Machine builders screw their tools onto this piece, which closes the front of a cylinder's hollow rod. Their thread is male M95 x 2: counted from the tip, 90 mm must be free for the tool, and the next 30 mm takes a locknut. The rod is 140 mm across with a female M110 x 2 thread, 38 mm long, ending in a relief 44 mm deep. The joint sees 300 kN of push, 127 kN of pull and the weight of a 100 kg tool, in a dusty workshop. Output is 120 a year.

I turn it in one piece from heat-treated 42CrMo4 bar and blacken it. Screwing the tool's thread straight into a tube would leave no face for the push, so a collar of 140 mm, the rod's own diameter, stands between the two threads.

The front thread runs 114 mm and ends in a relief 6 mm wide, so the locknut can back right up to the collar at 120 mm. The relief, 92 mm across, is the weakest place: 300 kN over 6,648 mm² is 45 MPa.

The collar seats on the rod's end face. Inside the chamfers and the collar's two flats about 4,840 mm² touches, so the push makes 62 MPa there and doesn't load the M110 thread. That thread is on a 40 mm spigot and carries the pull. It too has a relief at the collar, so that the faces close. A 3 mm chamfer at the tip helps a heavy tool onto the thread.

A plain round collar would give a spanner no hold, neither to tighten the M110 joint nor to keep this piece still while a tool or locknut is turned. So I mill two opposite flats on it, 130 mm across, over its whole 33 mm. They take about 240 mm² off the seat, which raises the pressure there by only 3 MPa.

The part in FreeCAD (millimetres):

```python
"""Rod end."""

import math
import FreeCAD as App
import Part
from FreeCAD import Vector

EDGE = 1  # chamfer of the collar's two edges
FINE, RELIEF_W, RELIEF = 2, 6, 3  # pitch of the large threads; width and depth (on the diameter) of their reliefs
ROD_D = 140
ROD_THREAD = 110
END_SPIGOT = 40
END_THREAD, END_FREE, END_COLLAR, END_CHAMFER = 95, 90, 33, 3
END_FLATS = 130  # across the collar's two flats, for a spanner
LOCKNUT_T = 30
END_SHOULDER = END_FREE + LOCKNUT_T


def chamfered(corners):
    """The points (diameter, z) of a closed run of corners (diameter, z) or (diameter, z, chamfer)."""
    points = []
    for before, (d, z, *size), after in zip(corners[-1:] + corners[:-1], corners, corners[1:] + corners[:1]):
        if not size:
            points.append((d, z))
            continue
        for other in (before, after):
            share = size[0] / math.hypot((other[0] - d) / 2, other[1] - z)
            points.append((d + (other[0] - d) * share, z + (other[1] - z) * share))
    return points


def half_section(outside, inside=None):
    """The section of a turned piece. Both runs of corners go along +z; a solid piece has no inside."""
    inside = inside or [(0, outside[0][1]), (0, outside[-1][1])]
    points = [Vector(d / 2, 0, z) for d, z in chamfered(outside + inside[::-1])]
    return Part.Face(Part.makePolygon(points + points[:1]))


def groove(d, floor, start, width):
    return [(d, start), (floor, start), (floor, start + width), (d, start + width)]


END_BACK = END_SHOULDER + END_COLLAR
ROD_END = ([(END_THREAD, 0, END_CHAMFER), *groove(END_THREAD, END_THREAD - RELIEF, END_SHOULDER - RELIEF_W, RELIEF_W)[:3],
            (ROD_D, END_SHOULDER, EDGE), (ROD_D, END_BACK, EDGE),
            *groove(ROD_THREAD, ROD_THREAD - RELIEF, END_BACK, RELIEF_W)[1:], (ROD_THREAD, END_BACK + END_SPIGOT, FINE)], None)

end = half_section(*ROD_END).revolve(Vector(0, 0, 0), Vector(0, 0, 1), 360)
flats = Part.makeBox(END_FLATS, 2 * ROD_D, 4 * END_BACK, Vector(-END_FLATS / 2, -ROD_D, -2 * END_BACK))
end = end.common(flats)  # only the collar is wide enough to be cut

result = end
Part.show(result)
```
